Five greased pivots on each robot need closing against dust and splashes, and grease must be topped up with the closure in place. Take the boss's outer face as datum. Each boss has a recess 90.5 mm wide and 4 deep, then a 68 H7 bore, and four M4 threads on a 78 circle in the recess floor. In four bosses a 50 mm clamping washer rises to 5 mm below the face, the bearing's inner ring starts at 14 and its outer ring at 18.5. In the fifth, a pin head of 58 mm rises to 4.5 below the face and the bore ends at 14.5. Nothing should stand proud. There is no load beyond the grease. At 300 robots a year, that makes 1500.

One shape can close all five bosses if it clears the largest thing inside, the 58 mm pin head. So the inside is bored to 60 mm and 10 deep. That leaves a 4 mm lid, flush with the boss, 0.5 above the pin head and 1 above the washers.

The spigot is 67.9 mm in diameter and 10 long. It centres the cap in the 68 bore and ends 14 below the face: 4.5 short of the bearing's outer ring and 0.5 above the fifth bore's floor. Its wall is about 4 mm.

The 90 mm flange takes four countersunk M4 screws, whose heads lie flush. A central M5 thread, shut by a plug, lets grease in. The cap is turned from C45 bar, drilled and blackened.

The model, in CadQuery:

```python
"""Cap."""

import cadquery as cq

CLEAR = {3: 3.4, 4: 4.5, 5: 5.5, 6: 6.6, 8: 9, 10: 11, 12: 13.5, 16: 17.5}                   # ISO 273 medium
ROD_BEARING = (40, 68, 19, 14.5)                 # 32008 X to ISO 355: bore, outside, width, width of its cup
CAP_D = 90
CAP_T = 4
CAP_SPIGOT = 10
CAP_PCD = 78

edge = 0.5

# flange and spigot, with a chamfer at each end
piece = (
    cq.Workplane("XY")
    .circle(CAP_D / 2)
    .extrude(-CAP_T)
    .faces(">Z")
    .edges()
    .chamfer(edge)
    .faces("<Z")
    .workplane()
    .circle((ROD_BEARING[1] - 0.1) / 2)
    .extrude(CAP_SPIGOT)
    .faces("<Z")
    .edges()
    .chamfer(edge)
)

# recess in the lower end
piece = piece.faces("<Z").workplane().hole(60, CAP_SPIGOT)

# screws
piece = (
    piece.faces(">Z")
    .workplane(origin=(0, 0, 0))
    .polarArray(CAP_PCD / 2, 45, 360, 4)
    .cskHole(CLEAR[4], round(2.24 * 4, 2), 90)
)

# grease plug
piece = piece.faces(">Z").workplane(origin=(0, 0, 0)).hole(5)

result = piece
```
